A palm-sized balancing robot has an open box for a body, and this part closes it from below. Positions are from the centre line and from the hip axis, seen from above.

- Side plates: inner faces 60 mm apart.
- Front cover: sits on top; its flat underside begins 20.3 mm ahead. Three 2 mm thread-forming screws for plastics, 17.7 mm ahead, at 0 and ±23.5 mm.
- Rear posts: M2, at ±25 mm, 26 mm behind.
- Battery holder: 2 mm thread-forming screws for plastics at ±25.5 mm, 14.5 mm behind; 2 mm pegs, 1.3 mm long, at ±25.5 mm, 20 mm behind.
- Servo brackets: one M2 screw each at ±18 mm, on the hip axis. The brackets are already fixed to the side plates, so their position scatters.
- Two servo leads pass down with their plugs on (8.8 × 3.6 mm), at ±8.5 mm, 3 mm behind.
- Load: a 38 g battery at five times its weight, about 2 N.
- Dry classrooms; 300 a year.

Everything here is flat and the load is only 2 N, so the plate is drilled and routed from 1.5 mm phenolic laminate in one set-up. It is stiff and light, and doesn't conduct under the electronics.

It measures 59.4 × 49.3 mm. The width leaves 0.3 mm to each side plate, so the floor never decides how far apart they stand. The front edge lines up with the start of the cover's flat underside, and the rear edge lies 3 mm behind the posts' centres.

Holes for the cover, posts and battery holder are 2.2 mm. The two for the servo brackets are 2.4 mm, because the side plates have already placed the brackets and the screws must find them. The holder's 2 mm pegs also get 2.2 mm holes.

Two slots of 11 × 6 mm let the servo plugs through whole, so a servo can be changed without cutting its lead. Their corners have a 1.5 mm radius, which a small router bit can follow.

The part in FreeCAD (millimetres):

```python
"""Floor plate."""

import FreeCAD as App
import Part
from FreeCAD import Vector

M2_CLEAR = 2.2
M2_LOOSE = 2.4  # where a piece is lined up before its screws are tightened
BODY_W = 60
CHIN_SCREWS = [(x, -17.7) for x in (-23.5, 0, 23.5)]
FLOOR_T = 1.5
FLOOR_W, FLOOR_FRONT, FLOOR_BACK = BODY_W - 0.6, -20.3, 29
POSTS = [(x, 26) for x in (-25, 25)]
LEAD_SLOT_X, LEAD_SLOT_Y, LEAD_SLOT_L, LEAD_SLOT_W = 8.5, 3, 11, 6  # passes a servo plug
HOLDER_SCREWS, HOLDER_PEGS = ([(x, y) for x in (-25.5, 25.5)] for y in (14.5, 20))
BRACKET_FOOT_X = 18
FOOT_SCREWS = [(x, 0) for x in (-BRACKET_FOOT_X, BRACKET_FOOT_X)]


def rounded_plate(x, y, length, width, r):
    """A plate of the floor's thickness, centred on x, y, with rounded corners."""
    box = Part.makeBox(length, width, FLOOR_T, Vector(x - length / 2, y - width / 2, 0))
    corners = [e for e in box.Edges if abs(e.CenterOfMass.z - FLOOR_T / 2) < 1e-6]
    return box.makeFillet(r, corners)


def drill_z(part, places, d, z0, z1):
    """Bores along z, cut from the part."""
    return part.cut([Part.makeCylinder(d / 2, z1 - z0, Vector(x, y, z0)) for x, y in places])


floor = rounded_plate(0, (FLOOR_FRONT + FLOOR_BACK) / 2, FLOOR_W, FLOOR_BACK - FLOOR_FRONT, 1)
for x in (-LEAD_SLOT_X, LEAD_SLOT_X):
    floor = floor.cut(rounded_plate(x, LEAD_SLOT_Y, LEAD_SLOT_L, LEAD_SLOT_W, 1.5))
floor = drill_z(floor, CHIN_SCREWS + POSTS, M2_CLEAR, 0, FLOOR_T)
floor = drill_z(floor, HOLDER_SCREWS + HOLDER_PEGS, M2_CLEAR, 0, FLOOR_T)
floor = drill_z(floor, FOOT_SCREWS, M2_LOOSE, 0, FLOOR_T)

result = floor
Part.show(result)
```
